- The part ties an upper rear corner of a lift-off acrylic hood to the wall behind it. The hood is lowered into place and lifted off without tools.
- Datum: axis of a shoulder screw that stands out of the wall.
- Screw: shoulder 6.5 mm in diameter and 5.5 mm long, then a head 11 mm across.
- Hood: the inner face of its side is 12 mm outboard of the axis, the underside of its top 9 mm above. Both are 5 mm cast acrylic.
- The hood's weight rests on its lower edge, not here.
- Load: opening the hood's flap pulls it forward with 12 N, which one corner may have to take alone.
- Left and right corners are mirror images. 400 pieces a year.

Cast acrylic is the natural choice, because solvent cement then joins the piece to the hood's side and top without a screw. A laser cuts it from the same 5 mm sheet and leaves a clear edge. The cut also leaves stress, from which the edge would craze in the cement, so the piece is first annealed for two hours at 80 °C. A thickness of 5 mm also fits the 5.5 mm shoulder with 0.5 mm of play. But cast sheet sold as 5 mm may measure up to 5.9 mm, and would then not go behind the screw's head. The piece is therefore cut only from sheet that measures 5.3 mm at most, which leaves 0.2 mm.

The piece is a rectangle 24 x 17 mm. It reaches 12 mm to either side of the screw, so it meets the hood's side in either corner and one shape serves both.

A slot 7.1 mm wide, open below, drops over the shoulder with 0.3 mm on each side. It ends 0.7 mm above the shoulder, so the hood's weight stays on its lower edge. The top corners of the slot are round, as acrylic cracks from sharp ones.

Under 12 N each leg takes 6 N at a lever of at most 12 mm: 72 N mm on 8.45 x 5 mm, or 2 MPa.

CAD program (build123d, mm):

```python
"""Hood lug."""

from build123d import *

HALF = 315
PANE = 5
HOOD_TOP = 498
HOOD_SCREW_X = 298
HOOD_SCREW_Z = 484
HOOD_SHOULDER = 6.5


def rectangle(x0, x1, y0, y1, r=0):
    return [(x0, y0, r), (x1, y0, r), (x1, y1, r), (x0, y1, r)]


def prism(plane, corners, height, mode=Mode.ADD, draft=0):
    """Extrudes an outline along the plane's normal; a corner's third number is its radius."""
    with BuildSketch(plane) as sketch:
        with BuildLine():
            Polyline(*[c[:2] for c in corners], close=True)
        make_face()
        for x, y, r in (c for c in corners if len(c) > 2 and c[2]):
            fillet(sketch.vertices().sort_by_distance((x, y, 0))[0], r)
    extrude(sketch.sketch, height, dir=plane.z_dir, taper=draft, mode=mode)


w, slot = HALF - PANE - HOOD_SCREW_X, HOOD_SHOULDER / 2 + 0.3
with BuildPart() as lug:
    prism(Plane.XZ, rectangle(-w, w, -8, HOOD_TOP - PANE - HOOD_SCREW_Z), PANE)
    prism(Plane.XZ, [(-slot, -8), (slot, -8), (slot, slot + 0.4, slot - 0.1), (-slot, slot + 0.4, slot - 0.1)], PANE, Mode.SUBTRACT)

result = lug.part
```
